This panel closes the window in the robot's rear shell and holds everything that staff and dock touch there. Seen from outside, x runs right from the middle, z up from the floor; depth counts inward from the outer face.

- Shell window: x ±71, z 43 to 193, wall 3 mm. The shell must come off without unplugging wires.
- Chassis top z 44, M3 threads at x ±57, depth 15. Deck top z 189, M3 threads at x ±34, depth 31.
- M16 barrels: power button (38, 165), brake release (-38, 165), sonars (±38, 135). Nothing that the robot backs against may press the release.
- Main switch, 30 A: cut-out 30 × 22 at (0, 165).
- Fan 50 × 50, screws 40 mm square, centre z 122.
- Two charging strips at z 58 and 80: raised part 50 × 14, seat at depth 10, screws x ±33, 20 N each.

3,000 a year.

Since the shell must come off freely, the panel stands on the frame: two feet on the chassis and two on the deck, each drilled for M3. The plate is 140 × 148 × 3 mm and leaves 1 mm to the shell all round.

It carries the battery's switch and bare contacts, so I use flame-retardant PC-ABS V0. Injection moulding forms plate, feet, bosses and openings together; only the holes through the feet lie across the draw and are drilled.

The release button sits in a well 24 mm across and 5 mm deep, where a flat wall cannot reach it. The other barrels pass plain 16.2 mm holes.

Four bosses put the charging strips' seats 10 mm deep, so that their raised faces come flush through openings of 54 × 16 mm. Four more hold the fan 6 mm off the wall, behind five upright slots 4 mm wide. All bosses have 2.3 mm pilot holes for self-tapping screws.

The model, in build123d:

```python
"""Service panel. x and z are the brief's; y = 0 is the robot's middle, the outer face lies at y = -245, and depth runs toward +y."""

import math
from build123d import *

CORNER_Y = 170
BASE_R = 75
BASE_Y = CORNER_Y + BASE_R
WALL = 3
DRAFT = 0.6
SLOPE = math.tan(math.radians(DRAFT))
SHELL_Z0 = 31
CLEAR = {3: 3.4, 4: 4.5, 5: 5.5, 6: 6.6, 8: 9}
PILOT = {2.9: 2.3, 3.5: 2.8, 4.2: 3.3}
PLATE_T = 10
DECK_T = 3
CHASSIS_Z = SHELL_Z0 + WALL
CHASSIS_TOP = CHASSIS_Z + PLATE_T
DECK_Z = 186
DECK_TOP = DECK_Z + DECK_T
FAN_Z = 122
FAN_LIFT = 6
FAN_PITCH = 40
SERVICE_X, SERVICE_FOOT_T, SERVICE_FOOT_SCREW, SERVICE_TOP_SCREW = 70, 2.4, (57, 230), (34, 214)
BUTTON_X, BUTTON_Z, SONAR_Z, WELL_D, WELL_DEPTH = 38, 165, 135, 24, 5
BUTTON_HOLE = 16.2
SWITCH_W = 30
SWITCH_H = 22
CONTACT_ZS = (58, 80)
CONTACT_L = 50
CONTACT_W = 14
CONTACT_SEAT = 10
CONTACT_SCREWS = (-33, 33)
CUT = Mode.SUBTRACT


def level(z):
    """Sketch in x and y; extrudes upward."""
    return Plane.XY.offset(z)


def frontal(y):
    """Sketch in x and z; extrudes toward -y."""
    return Plane.XZ.offset(-y)


def four(u, v, about=(0, 0)):
    return [(about[0] + a * u, about[1] + b * v) for a in (-1, 1) for b in (-1, 1)]


def pair(u, v):
    return [(-u, v), (u, v)]


def rect(plane, u0, u1, v0, v1, radius=0):
    return pads(plane, [((u0 + u1) / 2, (v0 + v1) / 2)], abs(u1 - u0), abs(v1 - v0), radius)


def pads(plane, points, width, height, radius=0):
    with BuildSketch(plane) as sketch:
        with Locations(*points):
            RectangleRounded(width, height, radius) if radius else Rectangle(width, height)
    return sketch.sketch


def discs(plane, points, diameter):
    with BuildSketch(plane) as sketch:
        with Locations(*points):
            Circle(diameter / 2)
    return sketch.sketch


def slots(plane, points, length, width, angle=0):
    with BuildSketch(plane) as sketch:
        with Locations(*points):
            SlotOverall(length, width, rotation=angle)
    return sketch.sketch


SIDES = (-1, 1)
FAN_SCREWS = four(FAN_PITCH / 2, FAN_PITCH / 2, (0, FAN_Z))
SERVICE_TOP, SERVICE_FEET = DECK_TOP + WALL, [(SERVICE_FOOT_SCREW, CHASSIS_TOP), (SERVICE_TOP_SCREW, DECK_TOP)]


def release_well(wall):
    """The release button lies sunk in it, where nothing that the robot backs against can press it"""
    with BuildPart() as well:
        extrude(discs(frontal(wall / 2 - BASE_Y), [(-BUTTON_X, BUTTON_Z)], WELL_D + 1.5 * wall), -WELL_DEPTH - wall / 2, taper=10)
    return well.part


def service_plate():
    with BuildPart() as plate:
        extrude(rect(frontal(WALL - BASE_Y), -SERVICE_X, SERVICE_X, CHASSIS_TOP, SERVICE_TOP, 4), WALL, taper=1.5)
    return plate.part


def service_moulding():
    """Stands between chassis and deck, with the main switch, buttons, sonars, fan and charging strips"""
    inside, strip_seat, fan_seat = (frontal(depth - BASE_Y) for depth in (WALL, CONTACT_SEAT, WALL + FAN_LIFT))
    bosses = [(x, z) for x in CONTACT_SCREWS for z in CONTACT_ZS]
    with BuildPart() as panel:
        add(service_plate())
        for (x, y), z in SERVICE_FEET:
            for side in SIDES:  # the feet lie level, so their tops have the draft of both
                loft([rect(frontal(v), side * x - half, side * x + half, z, z + SERVICE_FOOT_T - 2 * SLOPE * (v + y + 2)) for v, half in ((WALL - BASE_Y, 8), (6 - y, 7))], ruled=True)
        add(release_well(WALL))
        add(release_well(0), mode=CUT)
        extrude(discs(inside, pair(BUTTON_X, BUTTON_Z) + pair(BUTTON_X, SONAR_Z), BUTTON_HOLE), WELL_DEPTH, both=True, mode=CUT)
        extrude(pads(inside, [(0, BUTTON_Z)], SWITCH_W, SWITCH_H), WALL, mode=CUT)
        extrude(slots(inside, [(7 * k, FAN_Z) for k in range(-2, 3)], 38, 4, 90), WALL, taper=3, mode=CUT)
        extrude(pads(inside, [(0, z) for z in CONTACT_ZS], CONTACT_L + 4, CONTACT_W + 2, 1), WALL, taper=3, mode=CUT)
        extrude(discs(strip_seat, bosses, 6.5), CONTACT_SEAT - 2, taper=-1)
        extrude(discs(strip_seat, bosses, PILOT[2.9]), CONTACT_SEAT - 2, mode=CUT)
        extrude(discs(fan_seat, FAN_SCREWS, 6.5), FAN_LIFT + 1, taper=-1)
        extrude(discs(fan_seat, FAN_SCREWS, PILOT[2.9]), FAN_LIFT + 1, mode=CUT)
    return panel.part


with BuildPart() as panel:
    add(service_moulding())
    for screw, z in SERVICE_FEET:
        extrude(discs(level(z), pair(screw[0], -screw[1]), CLEAR[3]), WALL, mode=CUT)

result = panel.part
```
